This rod forms the top or the bottom of the truss along a shelf's long edge; one design must serve both. It runs between two round steel collars, 33.7 mm in diameter with axes 577 mm apart, and is welded to both. Its own axis lies 12.5 mm outside the line through the collars' axes.

A zigzag wire is welded to it every 60 mm. In the lower position it also carries three cross rods, at the middle and 180 mm to each side, each pressing down with 40 N midway between two zigzag welds. The truss puts up to 400 N along the rod. A tray's side stands 9 mm outside the line of the collars' axes, and must not be touched. The shelf is plated after welding. We make 8,000 a year.

Between the tray's side and the rod's axis there are 3.5 mm. A 5 mm rod leaves 1 mm of that as play.

It is strong enough. The 400 N on 19.6 mm² is 20 MPa. A cross rod midway between welds 60 mm apart adds 40 x 60 / 8 = 300 Nmm, or 24 MPa. S355 wire, straightened and cut from coil, takes the sum of 44 MPa easily and welds well.

The ends decide the shape. At 12.5 mm off the collar's axis, a square end would touch the round collar only at its inner edge. So each end is mitred by 47.9 degrees, since sin 47.9° = 12.5 / 16.85, and lies flat against the collar where the weld goes. The length along the axis is 554.4 mm, and the outer side is the longer one. Both ends mirror each other, so the rod fits top and bottom on either side of the shelf.

The model, in CadQuery:

```python
"""Long rod, along x. The origin is the middle of its own axis, 12.5 mm outside the line through the collars' axes; +y points outward."""

from math import asin, degrees, radians, sqrt, tan
import cadquery as cq

POST_X = 288.5
COLLAR_D = 33.7
ROD_D = 5
ROD_OUT = 12.5  # from the line through the collars' axes out to the rod's axis
ROD_MITRE = degrees(asin(ROD_OUT / (COLLAR_D / 2)))  # the rods' ends lie flat against the collars
ROD_SHORT_OF = sqrt((COLLAR_D / 2) ** 2 - ROD_OUT**2)
LONG_ROD = 2 * (POST_X - ROD_SHORT_OF)
length = LONG_ROD

rod = (
    cq.Workplane("YZ", origin=(-length / 2 - ROD_D, 0, 0))
    .circle(ROD_D / 2)
    .extrude(length + 2 * ROD_D)
)

# mitred outline, wider than the rod
slant = ROD_D * tan(radians(ROD_MITRE))
mitre = (
    cq.Workplane("XY", origin=(0, 0, -ROD_D))
    .polyline([
        (-length / 2 + slant, -ROD_D),
        (length / 2 - slant, -ROD_D),
        (length / 2 + slant, ROD_D),
        (-length / 2 - slant, ROD_D),
    ])
    .close()
    .extrude(2 * ROD_D)
)

result = rod.intersect(mitre)
```
